The upper part of a round kiosk is built on the bench and then lifted onto the drum. This is the floor it is built on. Datum: the drum's axis, y to the back.

- It rests on a ring from radius 310 to 394 mm, inside the outer skin. Two 8 mm dowels (radius 345 mm, ±102° from the front) locate it; four 4 mm wood screws from below (±55°, ±170°) hold it.
- Upright ribs, 18 mm thick, stand on it with 60 mm tenons at x = ±178, y = ±200 and at x = ±310, y = 0. Two cross bearers do the same at x = ±90, y = 51 and 235.
- A screen bracket is screwed down at x = ±40, y = −239 and −80. The screen's screws come from below between them, within x = ±38.
- A bust above (0, 137) is held from below, at places measured from that point: four bolts at (±84, 0) and (0, ±62), and four screws of its upper shell at (±68, ±58).
- Leads with plugs up to 18 mm thick come down near (0, 275), a 13 mm hose at (−125, 143).
- People lean on the top with 500 N. Ten a year.

Everything above stands on this disc, so it also serves as the jig: each rib and bearer finds its place in a mortise. It is routed from 18 mm plywood, with a radius of 393.9 mm, and painted against damp.

The ribs stand on edge and stiffen the floor across the ring's opening. Their mortises have 0.2 mm of play and relieved corners, so square tenons go home.

Three openings let hands, drivers and plugs through. The one under the bust is 200 × 142 mm; its 55 mm corners still clear the shell's screws and leave wood beside the bearers' mortises. The one under the screen is 110 × 104 mm. It lies 12 mm behind the screen's middle, because the tilted screen's screws come in at a slant. A 90 × 30 mm slot passes the plugs.

Dowel holes are 8.1 mm, screw pilots 3 mm, and the hose hole 18 mm.

The model, in CadQuery:

```python
"""Hood floor."""

import math
import cadquery as cq

DRUM_R, WALL_T = 400, 6
LINING_R = DRUM_R - WALL_T
GLUE = 0.1
WELL_Y = 143
SCREEN_Y = -168
PLY, SLOT_PLAY, RELIEF_R = 18, 0.2, 4.2  # the plywood skeleton
FORMER_R = LINING_R - GLUE
HOOD_SCREW_R = 345
HOOD_SCREW_A = [-170, -55, 55, 170]
HOOD_DOWEL_A = [-102, 102]
HOOD_DOWEL_HOLE = 8.1
LONG_RIB_X, SHORT_RIB_X, TENON = 178, 310, 60
TENON_Y = {LONG_RIB_X: (-200, 200), SHORT_RIB_X: (0,)}
BEARER_Y = [WELL_Y - 92, WELL_Y + 92]
BEARER_TENON_X = 90
CABLE_SLOT_Y, CABLE_SLOT = WELL_Y + 128, (90, 30)
HOSE_HOLE = 18
DRAIN_AT = (-125, WELL_Y)
BRACKET_W = 110
BRACKET_LEGS = (-55, 72)
BRACKET_FOOT = 24
TORSO_Y = -6


def sin(a):
    return math.sin(math.radians(a))


def cos(a):
    return math.cos(math.radians(a))


def polar(r, a):
    return (r * sin(a), -r * cos(a))


def rounded_opening(y, w, h, r):
    return cq.Workplane(origin=(0, y, 0)).rect(w, h).extrude(PLY).edges("|Z").fillet(r)


def mortises(points, w, h):
    reach = (RELIEF_R - 0.4) / math.sqrt(2)
    reliefs = (
        cq.Workplane()
        .rarray(w + SLOT_PLAY - 2 * reach, h + SLOT_PLAY - 2 * reach, 2, 2)
        .circle(RELIEF_R)
        .extrude(PLY)
    )
    opening = cq.Workplane().rect(w + SLOT_PLAY, h + SLOT_PLAY).extrude(PLY).union(reliefs).val()
    return cq.Workplane().pushPoints(points).eachpoint(lambda loc: opening.moved(loc))


HOOD_SCREW_AT = [polar(HOOD_SCREW_R, a) for a in HOOD_SCREW_A]
HOOD_DOWEL_AT = [polar(HOOD_SCREW_R, a) for a in HOOD_DOWEL_A]
BRACKET_SCREW_AT = [(x, SCREEN_Y + y + math.copysign(BRACKET_FOOT - 8, y)) for x in (-40, 40) for y in BRACKET_LEGS]
PILOT = 3

RIB_TENON_AT = [(side * x, y) for x, rows in TENON_Y.items() for y in rows for side in (-1, 1)]
BEARER_TENON_AT = [(side * BEARER_TENON_X, y) for y in BEARER_Y for side in (-1, 1)]

floor = (
    cq.Workplane()
    .circle(FORMER_R)
    .extrude(PLY)
    .cut(rounded_opening(WELL_Y + TORSO_Y, 200, 142, 55))
    .cut(rounded_opening(SCREEN_Y + 12, BRACKET_W, 104, 10))
    .cut(mortises(RIB_TENON_AT, PLY, TENON))
    .cut(mortises(BEARER_TENON_AT, TENON, PLY))
)
floor = floor.pushPoints([(0, CABLE_SLOT_Y + 8)]).slot2D(*CABLE_SLOT).cutThruAll()
floor = floor.pushPoints(HOOD_SCREW_AT + BRACKET_SCREW_AT).circle(PILOT / 2).cutThruAll()
floor = floor.pushPoints(HOOD_DOWEL_AT).circle(HOOD_DOWEL_HOLE / 2).cutThruAll()
floor = floor.pushPoints([DRAIN_AT]).circle(HOSE_HOLE / 2).cutThruAll()

result = floor
```
